At the tail of a drone, this piece holds the aerials and should survive being hit; 2,000 are needed a year. From a datum on the centreline between two posts and on the floor plate (x sideways, y aft, z up, mm), the posts are 6 mm across and 32 mm high at x = ±16.5, and the deck's rear end, 2.5 mm thick, lies on top of them in two prongs with a gap between; each reaches 9 mm aft at x = ±18.5 and slants to 2.5 mm aft at x = ±9. Two aerial sockets stand at (±12, 20.5, 35.9), leaning 15 degrees aft and 10 degrees outward, each clamped through a metal bush 7.3 mm across and 2.8 mm long under its 10 mm flange, against a steel strap beneath; a dipole with a round hub 4.4 mm thick and 42 mm long lies across the rear at z = 10.4, its 3.6 mm stem pointing forward.

A hard bracket would snap, so this is a soft shell moulded in TPU, with a rear wall of 1.8 mm.

It slides down over the two posts, and the deck's end then lies on a step at 32 mm and keeps it there without screws. The bores are 6.1 mm at the top and widen to 6.8 mm at the foot, so they leave the core easily.

Soft plastic creeps under a nut. The roof is therefore 3 mm thick against the bush's 2.8 mm: metal takes the clamping, and the roof is only nipped by 0.2 mm. Each seat slopes with its aerial, but the holes are cored upright and made oval, so the core needs no slanting pins. A third hole, in the raised middle, stays free.

Behind, two round saddles seat the dipole's hub, with slots for two cable ties and a hole for the stem. These lie across the mould's pull and need one slide; the hollow, the bores and the outer walls have 0.6 degrees of draft.

The part in CadQuery (millimetres):

```python
"""Tail mount. x and z are the brief's, but y is counted from the drone's middle: the brief's datum lies at y = 161.
DIPOLE_Z and the Z_ heights are counted from the ground, 4.15 below that datum."""

import cadquery as cq
from math import cos, radians, sin, tan

QUADRANTS = [(1, -1), (-1, -1), (-1, 1), (1, 1)]  # front left, front right, rear right, rear left
PLATE_T = 2.5
ARM_T = 7.5
BUTTON_H = 1.65
SHORT_STANDOFF = 22
LONG_STANDOFF = ARM_T + PLATE_T + SHORT_STANDOFF
Z_BOTTOM = BUTTON_H
Z_ARM = Z_BOTTOM + PLATE_T
Z_MIDDLE = Z_ARM + ARM_T
Z_BAY = Z_MIDDLE + PLATE_T
Z_DECK = Z_BAY + SHORT_STANDOFF
Z_PAD = Z_DECK + PLATE_T


def pair(x, y):
    return [(x, y), (-x, y)]


def four(x, y):
    return [(sx * x, sy * y) for sx, sy in QUADRANTS]


def other_side(corners):
    return [(-x, y, r) for x, y, r in reversed(corners)]


def symmetric(half):
    return half + [corner for corner in other_side(half) if corner[0]]


def oblong(x, y, width, length, r):
    return [(x + sx * width / 2, y + sy * length / 2, r) for sx, sy in ((1, -1), (1, 1), (-1, 1), (-1, -1))]


TAIL_POSTS = pair(16.5, 161)
DECK_END = [(18.5, 170, 1), (9, 163.5, 1)]
TAIL_END, TAIL_WALL = 189, 1.8
TAIL_OUTLINE = symmetric([(16.5, TAIL_END, 3), (22.3, 157, 4), (11.5, 155.5, 3), (10.5, 163, 2), (8.5, 166, 2), (7, 169.5, 2)])
TAIL_ROOM = symmetric([(18.1, 171.3, 1), (15.5, TAIL_END - TAIL_WALL, 2)])
TAIL_DOOR = symmetric([(8, 160, 1), (9.5, 166.5, 1), (18.7, 166.5, 1), (17.6, 174, 1)])
TAIL_BORE, TAIL_GAP, TAIL_ROOF_T = 6.1, 0.3, 3
TAIL_DRAFT, BOSS_DRAFT = 0.6, 5
RAMP_Y, RAMP_ANGLE = 172, 55
AERIAL_LEAN, AERIAL_SPLAY = 15, 10
SMA_AT, BOSS_AT, BOSS_W = (12, 181.5, 40 - Z_ARM), (0, 182.6, 45.7 - Z_ARM), 12
SMA_HOLE = 6.5
AERIAL_BUSH_D = 7.3
BOSS_ROOM = oblong(0, 181.9, 7.6, 9.6, 1)
DIPOLE_Z = 14.5
DIPOLE_HUB_D = 4.4
DIPOLE_HUB_L = 42
DIPOLE_STEM_D = 3.6
SADDLE_X, SADDLE_W, SADDLE_FLOOR, SADDLE_LIP = 10.5, 5, 0.5, 1.5  # the dipole's hub is tied into two round seats
DIPOLE_TIE_X, DIPOLE_TIE_SLOT = 5.5, (3, 1.4)
DIPOLE_WALL_Y = TAIL_END - (DIPOLE_Z - Z_ARM) * tan(radians(TAIL_DRAFT))
DIPOLE_Y = DIPOLE_WALL_Y + SADDLE_FLOOR + DIPOLE_HUB_D / 2


def outline(corners):
    """A sketch through the corners, each rounded to its own radius."""
    area = sum(a[0] * b[1] - a[1] * b[0] for a, b in zip(corners, corners[1:] + corners[:1]))
    points = [(x, y) for x, y, _ in (corners if area > 0 else corners[::-1])]
    sketch = cq.Sketch().polygon(points + points[:1])
    for x, y, r in corners:
        if r:
            sketch = sketch.reset().vertices(cq.selectors.NearestToPointSelector((x, y, 0))).fillet(r)
    return sketch.reset()


def prism(corners, height, z=0, taper=TAIL_DRAFT):
    """An upright block on the outline through the corners, drafted to narrow upward."""
    return cq.Workplane("XY", origin=(0, 0, z)).placeSketch(outline(corners)).extrude(height, taper=taper)


def over(plane, offset=0, big=120):
    """A big block standing on the plane, to cut away all that lies over it."""
    return cq.Workplane(plane).workplane(offset=offset).box(big, big, big, centered=(True, True, False))


def aerial_seat(at, side):
    """The face on which an aerial socket stands, leaning aft and out to its side."""
    lean = cq.Location((side * at[0], at[1], at[2]), (1, 0, 0), -AERIAL_LEAN)
    return cq.Plane(lean * cq.Location((0, 0, 0), (0, 1, 0), side * AERIAL_SPLAY))


AERIAL_SEATS = [aerial_seat(SMA_AT, 1), aerial_seat(SMA_AT, -1), aerial_seat(BOSS_AT, 0)]
RAMP = cq.Plane((0, RAMP_Y, Z_PAD - Z_ARM), (1, 0, 0), (0, -sin(radians(RAMP_ANGLE)), cos(radians(RAMP_ANGLE))))


def tail_room():
    """The hollow under the tail mount's roof, open below and toward the bay, with the aerial holes."""
    room = prism(TAIL_ROOM, BOSS_AT[2])
    for seat in AERIAL_SEATS[:2]:
        room = room.cut(over(seat, -TAIL_ROOF_T))
    boss_room = prism(BOSS_ROOM, BOSS_W, z=LONG_STANDOFF - TAIL_ROOF_T).cut(over(AERIAL_SEATS[2], -TAIL_ROOF_T))
    room = room.union(boss_room).cut(over(RAMP, -TAIL_ROOF_T))
    room = room.union(prism(TAIL_DOOR, LONG_STANDOFF - TAIL_ROOF_T))
    for seat, d in zip(AERIAL_SEATS, (AERIAL_BUSH_D, AERIAL_BUSH_D, SMA_HOLE)):  # each is cored upright, and oval to take the lean
        middle, lean = seat.origin - seat.zDir * (TAIL_ROOF_T / 2), cq.Vector(seat.zDir.x, seat.zDir.y, 0)
        hole = (
            cq.Workplane(cq.Plane(middle - cq.Vector(0, 0, SMA_HOLE), lean, (0, 0, 1)))
            .slot2D(lean.Length * TAIL_ROOF_T + d + 0.2, d + 0.2)
            .extrude(2 * SMA_HOLE, taper=TAIL_DRAFT)
            .cut(over(seat))
        )
        room = room.union(hole)
    return room


def tail_body():
    top, big = Z_PAD - Z_ARM, 60
    body = prism(TAIL_OUTLINE, BOSS_AT[2] + 4)
    # the roof: a flat beside the deck, a ramp, a raised boss and a seat on each side of it
    rise = big * tan(radians(RAMP_ANGLE))
    body = body.cut(
        cq.Workplane("YZ")
        .polyline([(RAMP_Y - big, top), (RAMP_Y, top), (RAMP_Y + big, top + rise), (RAMP_Y - big, top + rise)])
        .close()
        .extrude(big, both=True)
    )
    body = body.cut(over(AERIAL_SEATS[2]))
    for side, seat in zip((1, -1), AERIAL_SEATS):
        boss_side = cq.Plane((side * BOSS_W / 2, BOSS_AT[1], BOSS_AT[2]), (0, 1, 0), (side, 0, tan(radians(BOSS_DRAFT))))
        body = body.cut(over(seat).intersect(over(boss_side)))
    # the step on which the deck's end lies
    (x1, y1, _), (x0, y0, _) = DECK_END
    step = symmetric([(big, y0 - big, 0), (big, y1 + TAIL_GAP, 0), (x1, y1 + TAIL_GAP, 0), (x0, y0 + TAIL_GAP, 0)])
    return body.cut(prism(step, big, z=LONG_STANDOFF, taper=0))


def post_bores():
    bore = cq.Solid.makeCone(TAIL_BORE / 2 + LONG_STANDOFF * tan(radians(TAIL_DRAFT)), TAIL_BORE / 2, LONG_STANDOFF)
    return cq.Workplane("XY").pushPoints(TAIL_POSTS).eachpoint(lambda loc: bore.moved(loc))


z, r, lean = DIPOLE_Z - Z_ARM, DIPOLE_HUB_D / 2, 2
root = cq.Plane((0, DIPOLE_WALL_Y - TAIL_WALL / 2, z), (1, 0, 0), (0, 1, 0))

# two saddles for the dipole's hub
saddles = (
    cq.Workplane(root)
    .pushPoints(pair(SADDLE_X, 0))
    .rect(SADDLE_W, 2 * (r + SADDLE_LIP))
    .extrude(DIPOLE_Y - root.origin.y - 0.3, taper=lean)
    .cut(cq.Workplane("YZ", origin=(0, DIPOLE_Y, z)).circle(r).extrude(DIPOLE_HUB_L / 2, both=True))
)

# ways for its stem and its two ties
ways = (
    cq.Sketch()
    .push(four(DIPOLE_TIE_X, r + DIPOLE_TIE_SLOT[1] / 2))
    .rect(*DIPOLE_TIE_SLOT)
    .reset()
    .vertices()
    .fillet(0.2)
    .reset()
    .circle(DIPOLE_STEM_D / 2 + 0.1)
)

result = (
    tail_body()
    .union(saddles)
    .cut(tail_room())
    .cut(post_bores())
    .cut(cq.Workplane(root).placeSketch(ways).extrude(TAIL_WALL, both=True))
)
```
